- 80 a year are needed of this floor for the side column of a hypoxia cabinet. Its front part is the floor of a gas-tight dish airlock. Its rear part carries a valve block and a small pump.
- Datum: x from the chamber wall, y forward from the column's rear plane. The top face is 90 mm above the bench.
- It fits between two upright walls 218 mm apart. In front it meets the inside of a panel that leans back 15°, at y 612 on the top face.
- The airlock's rear wall stands on it from y 256 to 266.
- Valve block: four M4 screws at x 107 and 139, y 164 and 220, reaching 8 mm into the floor.
- Pump: two M4 screws at (207, 155) and (163, 85), reaching 9 mm in.
- Rear cover: two M4 screws at x 34 and 194, entering from behind by 9 mm.
- Load: 50 N of dishes and hand. Dishes must stand flat. It is wiped with detergent or dilute bleach.

The floor has to seal against three walls and the leaning front, and carry 50 N. I saw it from 10 mm acrylic sheet, which cements gas-tight to its neighbours. All its edges are straight, so a saw is enough. The front edge is sawn at 15° so that it lies flat on the leaning panel. A square edge would touch along one line and leave a wedge for the cement to fill.

With the load in mid-span on a strip as wide as a dish, the stress is 50 × 218 / 4 / (90 × 10² / 6) = 1.8 MPa, which is low for acrylic.

The six threads for valve block and pump go right through, which makes them easy to tap. They all lie behind the airlock's rear wall, so they can't leak airlock gas. Ten millimetres also takes the full 8 or 9 mm of each screw.

The rear cover's two M4 threads are blind, 11.5 mm deep in the middle of the rear edge, with 3 mm of acrylic above and below.

The part in CadQuery (millimetres):

```python
"""Column floor.

x runs from the chamber wall and z from the bench. Here y runs rearward from the bottom edge of the
cabinet's sloping front: the column's rear plane is at y = 640, so the brief's y is 640 minus this one.
"""

from math import cos, radians, tan
import cadquery as cq

WIDTH, DEPTH, BOTTOM, TOP = 1154, 640, 25, 680
SLOPE = 15
WALL = 10
SIDE = WIDTH / 2
TAP_DEPTH, DRILL_DEPTH = 11.5, 14  # blind M4 holes
COLUMN_W = 228
LOCK_W = COLUMN_W - WALL
LOCK_FLOOR = 90
BACK_SCREWS = [(x, z) for z in (LOCK_FLOOR - WALL / 2, TOP - WALL / 2) for x in (-80, 80)]
MANIFOLD_SCREWS = [(x, y) for x in (-28, 28) for y in (-16, 16)]
SLEEVE_MANIFOLD_AT = (700, 448)
PUMP_AT = (762, 520)
PUMP_SCREWS = [(-35, -22), (35, 22)]


def front_y(z, inset=0):
    """The y at height z of a plane that lies inset behind the sloping front."""
    return (z - BOTTOM) * tan(radians(SLOPE)) + inset / cos(radians(SLOPE))


def shifted(points, by):
    return [(x + by[0], y + by[1]) for x, y in points]


def quarter_turned(points):
    return [(-y, x) for x, y in points]


def blind_threads(mouths, d=4, core=3.3, thread=TAP_DEPTH, depth=DRILL_DEPTH):
    """Tapped holes that run along the normal of the workplane from each mouth."""
    return mouths.circle(d / 2).extrude(thread).union(mouths.circle(core / 2).extrude(depth))


def side_outline(inset, z0, z1, back):
    """The cabinet seen from the side."""
    return (
        cq.Workplane("YZ")
        .polyline([(front_y(z0, inset), z0), (back, z0), (back, z1), (front_y(z1, inset), z1)])
        .close()
    )


COLUMN_FLOOR_SCREWS = shifted(
    shifted(quarter_turned(MANIFOLD_SCREWS), SLEEVE_MANIFOLD_AT) + shifted(quarter_turned(PUMP_SCREWS), PUMP_AT),
    (-SIDE, 0),
)

back_mouths = cq.Workplane("XZ", origin=(COLUMN_W / 2, DEPTH, 0)).pushPoints(BACK_SCREWS[:2])
floor_screws = (
    cq.Workplane("XY", origin=(0, 0, LOCK_FLOOR - WALL))
    .pushPoints(COLUMN_FLOOR_SCREWS)
    .circle(4 / 2)
    .extrude(WALL)
)

result = (
    side_outline(WALL, LOCK_FLOOR - WALL, LOCK_FLOOR, DEPTH)
    .extrude(LOCK_W)
    .cut(blind_threads(back_mouths))
    .cut(floor_screws)
)
```
